A car-charging connector has a hollow handle, split on its upright middle plane. Design the left half, as one faces the plug's rim. Distances are behind the plug's rim and from its axis, in mm.

- Plug nose: 57.8 across, with a flat top 21.9 above the axis; then a 60.4 disc, 38.5 to 41.5 behind, to be held both ways; then a 54 neck.
- Sealing sleeve: cuffs 58 and 18 across, centred 48 and 102 behind; press each in by 0.3 all round.
- Lead: 14 thick, leaving 193 behind and 42 below, sloping down at 30°, through a boot with a 20 neck, 2.5 long. A grip 63 inside that end, with two 3.5 screws 28 apart that reach 12.5 into their posts, presses the lead into this half. Pull: 200 N.
- Right half: four 2.9 screws, reaching 9 past the split, in seats of 6.2 or more, 1.6 deep; two 60 behind, 27.5 above and below; two 14.5 square off the lead's line, the upper 172.3 behind and the lower 157.8.
- Parking lip: 6 high; its 45° face toward the rim meets the underside 74 behind.
- Rain, drops on paving, −25 to +50 °C.
- 30,000 a year.

This half carries the whole pull on the lead, and it will be dropped in frost. Polycarbonate stays tough there; I take a flame-retardant grade. The shell is moulded with 2.5 mm walls and opens sideways, so all its ribs and bosses stand along the pull of the mould.

A rib with a 12.4 mm opening forms the lead's bed and bites 0.8 mm into the jacket. The grip's screws enter two posts, 7.5 mm across and about 14 mm long. At 100 N each, a post alone would see 100 × 14 / 46 = 30 MPa at its root, about half the strength of polycarbonate. But its sharp root would more than double the stress there, past the strength of about 60 MPa, and a 1 mm round would still leave about 50. So a rib, 1.6 mm thick and 24 mm long, runs through each post along the lead and carries the pull into the wall. Even without the post's help, its section modulus is 1.6 × 24² / 6 = 154 mm³, so its ends see 100 × 14 / 154 = 9 MPa. Four times that, for their sharp corners, is 36 MPa. The posts' roots lie nearer the rib's middle and see less.

At the front, a lip and a rib enclose the nose's disc. Two more ribs, with openings of 57.4 and 17.4 mm, squeeze the sleeve's cuffs, so these need no clamps. The handle outside the sleeve may get wet, and a notch beside the boot drains it.

Four spigots, 1.5 mm high, stand round the screws and enter the right half's seats; the closer fits line up the halves. Half of a hooked spur underneath, with a 45° back face, catches the parking lip.

CAD program (CadQuery, mm):

```python
"""Handle left."""

import math
import cadquery as cq

WALL = 2.5
DRAFT = 0.6
ROOT = 0.6
GRIP_PITCH = 28
GRIP_PILOT = 2.7
LEAD_D = 14
LEAD_BITE = 0.8
PILOT = 2.4  # for 2.9 mm thread-forming screws
WELL_R = 25.9
WELL_FLAT = 18.9
WELL_DEPTH = 35.5
NOSE_WALL = 3
NOSE_BACK, FLANGE_R, FLANGE_T, SPIGOT_R, SPIGOT_END = -WELL_DEPTH - NOSE_WALL, 30.2, 3, 27, -52
SLEEVE_T = 2
SLEEVE_SQUEEZE = 0.3
CUFF_L = 8
NECK_Z = -98
HANDLE_ROWS = [  # Y, Z, lean, radius
    (0, -36, 0, 33.5), (0, -56, 0, 33.5), (0, -82, 0, 31), (-2, -110, 12, 26),
    (-10, -137.5, 30, 22.5), (-26, -165, 30, 20.5), (-42, -193, 30, 19)]
HANDLE_ENDS = [(0, 1), (-1, -1)]  # row, way out
HANDLE_SCREWS = [  # row, offset from its middle, distance behind it
    (row, side * (HANDLE_ROWS[row][3] - 6), back) for row, back in ((1, 4), (5, 0)) for side in (-1, 1)]
SPUR_W = 9
SPUR = [(-31.5, -58), (-37.5, -70), (-37.5, -79), (-36.7, -79), (-31, -73.3)]
HANDLE_PILOT = 9.8
HANDLE_SPIGOT = 1.5
BOOT_R = 10
LEAD_CLAMP = 63
STATIONS = [cq.Location((0, y, z), (1, 0, 0), -lean) for y, z, lean, _ in HANDLE_ROWS]
AT_CLAMP = STATIONS[-1] * cq.Plane((0, 0, LEAD_CLAMP), (0, 1, 0), (1, 0, 0)).location
GRIP_HOLES = [cq.Location((side * GRIP_PITCH / 2, 0, 0)) for side in (-1, 1)]
HANDLE_BOSSES = [
    cq.Location((STATIONS[row] * cq.Location((0, off, -back))).toTuple()[0]) for row, off, back in HANDLE_SCREWS]


def tan(degrees):
    return math.tan(math.radians(degrees))


def post(d, root, tip, draft=DRAFT):
    """A round boss or hole along Z, d across at its tip and wider toward its root."""
    length, start, way = abs(tip - root), cq.Vector(0, 0, root), cq.Vector(0, 0, tip - root)
    if draft:
        return cq.Solid.makeCone(d / 2 + length * tan(draft), d / 2, length, start, way)
    return cq.Solid.makeCylinder(d / 2, length, start, way)


def rib(dx, dy, root, tip, draft=DRAFT):
    """A square rib or pocket along Z, dx by dy at its tip and wider toward its root."""
    length = abs(tip - root)
    more = 2 * length * tan(draft)
    plane = cq.Plane((0, 0, root), (1, 0, 0), (0, 0, tip - root))
    return cq.Workplane(plane).rect(dx + more, dy + more).extrude(length, taper=draft).val()


def dee(r, flat, z0, z1):
    """A circle with a flat top, raised from z0 to z1."""
    x = math.sqrt(r**2 - flat**2)
    return (
        cq.Workplane("XY", origin=(0, 0, z0))
        .moveTo(-x, flat)
        .threePointArc((0, -r), (x, flat))
        .close()
        .extrude(z1 - z0)
    )


def handle_form(side, wall=0):
    """One half of the handle; with wall, the room in it."""
    rings = []
    for at, (*_, r) in zip(STATIONS, HANDLE_ROWS):
        x = -side * wall / 5
        a, b = cq.Vector(x, wall - r, 0), cq.Vector(x, r - wall, 0)
        arc = cq.Edge.makeThreePointArc(a, cq.Vector(side * (r - wall - 0.3), 0, 0), b)
        rings.append(cq.Wire.assembleEdges([arc, cq.Edge.makeLine(b, a)]).moved(at))
    return cq.Workplane(obj=cq.Solid.makeLoft(rings))


side = -1

across = cq.Location((0, 0, 0), (0, 1, 0), 90 * side)
play = FLANGE_R * tan(DRAFT)  # the ribs close on the flange at the bottom of their groove
cuff = 2 * (SLEEVE_T - SLEEVE_SQUEEZE)
ribs = [  # place, width, opening: behind the flange, on both cuffs of the sleeve, and the cord grip's bed
    (cq.Location((0, 0, NOSE_BACK - FLANGE_T - play - 0.85)), 80, 2 * (SPIGOT_R + ROOT) + 0.3),
    (cq.Location((0, 0, SPIGOT_END + CUFF_L / 2)), 80, 2 * SPIGOT_R + cuff),
    (cq.Location((0, 0, NECK_Z - CUFF_L / 2)), 30, LEAD_D + cuff),
    (STATIONS[-1] * cq.Location((0, 0, LEAD_CLAMP)), GRIP_PITCH, LEAD_D - 2 * LEAD_BITE)]

room = handle_form(side, WALL)
for at in (cq.Location((0, 0, 5 + play + NOSE_BACK)), STATIONS[-1] * cq.Location((0, 0, WALL - 5))):
    room = room.cut(rib(10, 80, 35, -1).moved(at * across))
more = 2 * 36 * tan(DRAFT)
for at, width, _ in ribs:
    slot = (
        cq.Workplane(cq.Plane((0, 0, 35), (1, 0, 0), (0, 0, -1)))
        .slot2D(width + more, 1.6 + more, 90)
        .extrude(36, taper=DRAFT)
    )
    room = room.cut(slot.val().moved(at * across))
room = (
    room.edges()
    .filter(lambda e: e.geomType() == "BSPLINE"
            and side * e.positionAt(0.5).x > 1
            and abs(e.tangentAt(0.5).x) < 0.99)
    .fillet(ROOT)
)
for at in HANDLE_BOSSES:
    room = room.cut(post(6.5, 35, -1).moved(at * across))
for at in GRIP_HOLES:
    room = room.cut(post(7.5, -35, 1).moved(AT_CLAMP * at))
    room = room.cut(rib(1.6, 24, -35, -0.5).moved(AT_CLAMP * at))  # carries a pull on the lead into the wall

spur = cq.Workplane("YZ").polyline(SPUR).close().extrude(side * SPUR_W / 2)
shell = handle_form(side).union(spur).cut(room)
for row, out in HANDLE_ENDS:  # draft on both ends, which the core forms
    end = STATIONS[row] * cq.Location((0, 0, 4.95 * out)) * across
    shell = shell.cut(rib(10, 80, -1, HANDLE_ROWS[row][3] + 1).moved(end))
shell = shell.cut(dee(WELL_R + NOSE_WALL + 0.1, WELL_FLAT + NOSE_WALL + 0.1, NOSE_BACK - 1, 0))
for at, _, opening in ribs:
    shell = shell.cut(post(opening, -1.5, 1.5, 0).moved(at))
shell = shell.cut(post(2 * BOOT_R - 0.4, -1, WALL + 1, 0).moved(STATIONS[-1]))
shell = shell.cut(
    post(3, -1, WALL + 1, 0).moved(STATIONS[-1] * cq.Location((0, -BOOT_R - 4.5, 0))))  # drain
for at in HANDLE_BOSSES:
    shell = shell.union(
        cq.Workplane(obj=post(6, 0, -HANDLE_SPIGOT, 2).moved(at * across)))  # locates the other shell
    shell = shell.cut(post(PILOT - 0.1, -HANDLE_SPIGOT, HANDLE_PILOT).moved(at * across))
for at in GRIP_HOLES:
    shell = shell.cut(post(GRIP_PILOT, 0, -13.2, 0.5).moved(AT_CLAMP * at))

result = shell
```
